A drone's propeller is held on its motor by one nut, and that nut is yours.

The stem is M5 x 0.8, right-hand. Counted from the top of the propeller's hub, its thread runs from 0 to 6.5 mm. The hub is glass-filled nylon, 11 mm across, with a 5.3 mm hole. The nut has to press on it with 700 N, which takes about 0.7 N m. Flats on the motor carry the drive torque, so the nut sees none of it. It does see vibration at up to 7,800 rpm, and half the motors turn in the direction that loosens it.

Owners take it off and refit it with an ordinary spanner. It sits on top in the open, and should finish the hub with a smooth, closed end. Six per craft, so 60,000 a year.

Vibration is the real problem here, since the torque goes elsewhere. I lock the thread with a nylon pellet: a 2 mm cross hole, 2.2 mm above the base, enters through one flat, crosses the thread and ends blind in the far wall. The pellet sits there and the stem cuts its own thread into it. One right-hand nut then serves both directions of rotation.

The nut is turned from 12 mm hexagon bar in 6061-T6, which keeps the spinning mass low. The hexagon is left 4 mm high for the spanner. Above it the nut is turned to an 11 mm dome that closes the end, 14.5 mm high in all.

The thread is 7.8 mm deep and the drilling goes to 9.2 mm. The stem enters only 6.5 mm, so the nut clamps the hub before the stem can bottom.

The part in OpenSCAD (millimetres):

```openscad
// Spinner nut.

$fn = 96;

STEM_M = 5;
STEM_PITCH = 0.8;
NUT_FLATS = 12;
NUT_HEX_L = 4;
NUT_L = 14.5;
DOME_D = 11;
DOME_R = 17;
DOME_TIP_R = 0.6;
NUT_THREAD_L = 7.8;
NUT_DRILL_L = 9.2;
PELLET_D = 2;
PELLET_Z = 2.2;
PELLET_BACK = 4.5;

eps = 0.01;

corner = NUT_FLATS / sqrt(3);
rim = corner + eps; // just clear of the hexagon's corners
cone = (rim - NUT_FLATS / 2 + 0.2) * tan(30);
core = (STEM_M - STEM_PITCH) / 2;

// Points of the shorter arc from a to b, counterclockwise about its centre.
function arc_points(a, b, r, steps = 32) =
    let (
        chord = b - a,
        length = norm(chord),
        inward = [-chord[1], chord[0]] / length,
        centre = (a + b) / 2 + inward * sqrt(r * r - length * length / 4),
        start = atan2(a[1] - centre[1], a[0] - centre[0]),
        sweep = 2 * asin(length / 2 / r)
    )
    [for (i = [0:steps]) centre + r * [cos(start + sweep * i / steps), sin(start + sweep * i / steps)]];

// A body of revolution about z, from the corners (radius, z) of its half section.
module turned(profile) {
    rotate_extrude() polygon(profile);
}

module blank() {
    intersection() {
        turned(concat(
            [
                [0, 0],
                [NUT_FLATS / 2 - 0.2, 0],
                [rim, cone],
                [rim, NUT_HEX_L - cone],
                [NUT_FLATS / 2 - 0.2, NUT_HEX_L]
            ],
            arc_points([DOME_D / 2, NUT_HEX_L], [DOME_TIP_R, NUT_L], DOME_R),
            [[0, NUT_L]]
        ));
        translate([0, 0, -eps])
            linear_extrude(NUT_L + 2 * eps)
                circle(r = corner, $fn = 6);
    }
}

difference() {
    blank();

    turned([
        [0, -eps],
        [STEM_M / 2, -eps],
        [STEM_M / 2, NUT_THREAD_L],
        [core, NUT_THREAD_L],
        [core, NUT_DRILL_L],
        [0, NUT_DRILL_L + core * tan(20)]
    ]);

    // in through one flat, to a seat in the far wall
    translate([0, PELLET_BACK, PELLET_Z])
        rotate([-90, 0, 0])
            turned([
                [0, -NUT_FLATS],
                [PELLET_D / 2, -NUT_FLATS],
                [PELLET_D / 2, 0],
                [0, PELLET_D / 2 * tan(31)]
            ]);
}
```
